- Closes the warm end of a cold head's displacer, ties it to the drive rod and lets all the helium through into a mesh bed.
- Datum: the face toward the drive, on the axis.
- Rod: 7.9 mm, ends at 10 mm, held by a 4 x 40 mm cross pin at 5 mm.
- Displacer body: phenolic, 44.6 mm outside, end face at 14 mm, internal thread M36 x 1.5, 15 mm deep. The 34.4 mm mesh bed starts at 26 mm.
- Between 10 and 14 mm sits an unsplit PTFE seal, 43 mm inside and 3.9 mm long, over an O-ring of 38 mm bore and 3 mm cord. Both must be renewable.
- Runs in a 45 mm steel bore that mustn't be scored.
- Rod force ±150 N, 72 cycles a minute for 10,000 hours; dry helium, room temperature.
- 300 a year.

Rod, seal and gas all meet in this one turned piece. It stays at room temperature, so aluminium's conductivity does no harm, and 6061-T6 takes a clean thread.

**Seal seat.** A 38 mm land, 4 mm long, ends at the displacer's face. Unscrewing the cap opens the groove, and the unsplit ring slips on without being stretched.

**Band.** The first 10 mm are 44.4 mm across, 0.3 mm clear of the bore all round. The phenolic body has only 0.2 mm and touches first, so aluminium doesn't rub on steel.

**Pin.** It bears on 2 x 16 mm of aluminium: 150 / (4 x 32) = 1.2 MPa, low enough for 43 million reversals.

**Gas.** Four 4 mm ports on a 20 mm circle stand at 45° to the pin and leave 3 mm of metal beside its hole. They open into a recess 28 mm wide and 1.5 mm deep, which spreads the gas under the mesh. The rim round it supports the bed.

The model, in OpenSCAD:

```openscad
// Displacer cap.

$fn = 96;
eps = 0.01;

function on_circle(d, count, start = 0) =
    [for (i = [0 : count - 1])
        let (a = start + 360 * i / count)
        [d / 2 * cos(a), d / 2 * sin(a)]];

ROD_D = 8;
BORE_1 = 45;
CAP_BAND = 10;
CAP_LAND = 38;
CAP_L = 26;
CAP_M = 36;
SEAL_1_L = 4;
CAP_PORTS = on_circle(20, 4, 45);
CAP_PORT_D = 4;
CAP_PLENUM = [28, 1.5];
PIN_D = 4;

seat = CAP_BAND + SEAL_1_L;
groove_root = CAP_M - 2.4;

module bore(d, start, end, at = [[0, 0]]) {
    for (p = at)
        translate([p[0], p[1], start - eps])
            cylinder(d = d, h = end - start + 2 * eps);
}

// Revolves an outline of [diameter, z].
module turned(outline) {
    rotate_extrude()
        polygon([for (p = outline) [p[0] / 2, p[1]]]);
}

module cross_hole(d, z) {
    translate([0, 0, z])
        rotate([0, 90, 0])
            cylinder(d = d, h = BORE_1 + 1, center = true);
}

difference() {
    turned([
        [0, 0], [BORE_1 - 1.6, 0], [BORE_1 - 0.6, 0.5], [BORE_1 - 0.6, CAP_BAND],
        [CAP_LAND, CAP_BAND], [CAP_LAND, seat],
        [groove_root, seat], [groove_root, seat + 3],
        [CAP_M, seat + 3], [CAP_M, CAP_L - 1], [CAP_M - 2, CAP_L], [0, CAP_L]
    ]);

    // spreads the gas under the mesh
    bore(CAP_PLENUM[0], CAP_L - CAP_PLENUM[1] + eps, CAP_L);
    bore(ROD_D, 0, CAP_L);
    bore(CAP_PORT_D, 0, CAP_L, CAP_PORTS);
    cross_hole(PIN_D, CAP_BAND / 2);
}
```
